Forty uprights a year, two for each buoy. They help to hold up the frame that carries the mast.

Each stands between two flat steel rings, 222 mm outside and 167 mm inside, whose facing sides are 189 mm apart. Two carrying handles between the same rings share the load. The end cap inside the rings is 165 mm in diameter.

This upright stands in line with a sensor 60 mm across, whose axis is 187 mm from the buoy's axis. The sensor is pulled straight up for service, cable and all, so leave a hand's room round it.

Loads for each upright: 0.4 kN along its length when the buoy is hauled up by the top ring, and 75 N sideways at the top when someone leans on the mast. Salt spray and washing seas.

A carrying handle here would stand in the sensor's way, so this is only a post with feet. It is laser-cut from 8 mm 316, which welds to the rings and needs no paint.

The post is 15 mm wide and stands from radius 85 to 100 mm. That clears the cap by 2.5 mm and leaves 57 mm to the sensor. At both ends a foot about 10 mm high runs out to 111 mm, so the weld is 26 mm long and uses nearly the ring's whole band. A 15 mm radius leads the post into each foot.

Sideways load decides the section. With both ends held, 75 N × 189 / 2 gives 7.1 N m across the 8 mm thickness, or 44 MPa. The 0.4 kN along the post adds about 3 MPa directly and some 7 MPa from its offset to the feet. All of it is far below the steel's yield.

The part in build123d (millimetres):

```python
"""Strut. Stands where a handle would be in the way of a sensor. Drawn lying flat: x runs out from the buoy's axis, y up from the lower ring."""

from build123d import *

RING_OD = 222
HANDLE_T, HANDLE_H, HANDLE_IN, HANDLE_BAR, STRUT_FOOT = 8, 189, 85, 15, 10

with BuildPart() as strut:
    with BuildSketch():
        with Locations((HANDLE_IN, HANDLE_H / 2)):
            Rectangle(RING_OD / 2 - HANDLE_IN, HANDLE_H, align=(Align.MIN, Align.CENTER))
        with Locations((HANDLE_IN + HANDLE_BAR, HANDLE_H / 2)):
            RectangleRounded(RING_OD / 2, HANDLE_H - 2 * STRUT_FOOT, HANDLE_BAR, align=(Align.MIN, Align.CENTER), mode=Mode.SUBTRACT)
    extrude(amount=HANDLE_T)

result = strut.part
```
